In a small indoor quadcopter the battery slides in from the tail and has no latch. This part keeps it from rattling and from sliding out in flight.

- The battery weighs 16 g. Its top is flat, 25 mm wide, and its leading edges are rounded to 1.2 mm.
- Above it the frame has a flat-bottomed recess, 14.4 mm wide and 20.4 mm long in the direction of sliding. From the recess's bottom to the battery's top is 2.6 mm.
- An ageing battery may swell by 0.9 mm, and the part must give way.
- The battery is pushed in and pulled out by hand many times, always rubbing along this part.
- 50,000 a year, fitted by hand from below.

Something soft has to fill 2.6 mm, press lightly, and still yield by 0.9 mm when the battery swells. A block of soft EVA foam does that with no moving latch.

It is 4 mm thick, so it is squeezed by 1.4 mm, or 35 %. If the battery swells fully, 1.7 mm of height remains for it. Friction under that pressure holds the battery.

In plan it is 14 x 20 mm, 0.2 mm clear of the recess on each side. The corners are rounded to 6 mm, which makes the ends nearly round. The battery's nose therefore meets the foam first on a narrow front and slips under it, instead of catching a full-width edge.

The foam is self-adhesive and cut from sheet on a steel-rule die: a flat outline needs no mould. The adhesive holds it in the recess while the battery rubs past.

CAD program (build123d, mm):

```python
"""Battery pad."""

from build123d import *

FOAM_T = 4
PAD_W = 14
PAD_L = 20
PAD_R = 6

with BuildPart() as pad:
    with BuildSketch():
        RectangleRounded(PAD_W, PAD_L, PAD_R)
    extrude(amount=FOAM_T)

result = pad.part
```
